- Hangs under a fixed plate and carries a rope capstan.
- Datum: capstan axis and the plate's underside; depths downward. "Out" means away from the rope drum.
- Plate: two M4 screws 10.5 mm out, 15 apart; two 4 mm dowels 4 mm in, 30 apart.
- Capstan: 42.6 mm long, 25.2 mm across its rope, fitted from outside with 0.2 mm of end play.
- Bearings: two 8 × 16 × 5 with 1.1 mm flanges, which face the capstan. The upper flange seats at 9.
- The drum's rim passes 12.5 mm from the capstan axis. Another plate turns past at a depth of 66.
- Rope load: 200 N sideways at 27.5. A belt on the capstan's shaft, 28.5 above the datum, pulls inward with 70 N plus its initial tension.
- 300 a year, room air.

A capstan held at one end would tilt under 200 N of rope pull, so I put a bearing above and below it in one block with a window. The window is 45 mm high, which is the capstan, two bearing flanges and the end play. It is 29 mm wide and clears the wound rope by 1.9 mm a side. It runs right through: the capstan enters from outside and the rope leaves towards the drum.

The posts beside it are 5.5 mm thick and 27 mm deep. The lower bearing takes about 83 N of the rope's pull, which shifts it sideways by only 0.01 mm; the belt pulls along the posts' deep side, where they are far stiffer. The inner face lies 11 mm from the axis, 1.5 mm short of the drum, and the block ends at 64 mm, above the turning plate.

Aluminium 6061 is stiff enough for that. The two bearing seats are reamed in line through the solid block, and only then is the window milled. Cut the other way round, the reamer would have to cross a gap.

The model, in CadQuery:

```python
"""Capstan frame, built upward from its lower end: the plate's underside is at z = 64, the capstan's axis is z, and x points out.
The Z_ constants are heights above the floor."""

import cadquery as cq

PIN_TIGHT = 3.98
SEAT_GRIP = 0.01
Z_PLATE = 252
CAPSTAN_BEARING = (8, 16, 5)
CAPSTAN_SEAT = CAPSTAN_BEARING[1] - SEAT_GRIP
DOWEL_HOLE = 6.5  # blind depth
FRAME_IN, FRAME_OUT, FRAME_W, Z_FRAME, FRAME_R = 11, 16, 40, 188, 1.5
WINDOW_W, Z_SILL, Z_LINTEL, WINDOW_R = 29, 198, 243, 4.2
CENTRE = [(0, 0)]
FRAME_SCREWS, FRAME_DOWELS = [(10.5, -7.5), (10.5, 7.5)], [(-4, -15), (-4, 15)]


height, lintel = Z_PLATE - Z_FRAME, Z_LINTEL - Z_FRAME

window = (
    cq.Workplane("XY")
    .box(2 * FRAME_OUT, WINDOW_W, Z_LINTEL - Z_SILL)
    .edges("|X")
    .fillet(WINDOW_R)
    .translate((0, 0, (Z_SILL + Z_LINTEL) / 2 - Z_FRAME))
)

frame = (
    cq.Workplane("XY")
    .center((FRAME_OUT - FRAME_IN) / 2, 0)
    .rect(FRAME_IN + FRAME_OUT, FRAME_W)
    .extrude(height)
    .edges("|Z")
    .fillet(FRAME_R)
    .cut(window)
    .faces(">Z")
    .workplane(origin=(0, 0, height))
    .pushPoints(CENTRE)
    .hole(CAPSTAN_SEAT, height)
    .pushPoints(FRAME_SCREWS)
    .hole(4, height - lintel)
    .pushPoints(FRAME_DOWELS)
    .hole(PIN_TIGHT, DOWEL_HOLE)
)

result = frame
```
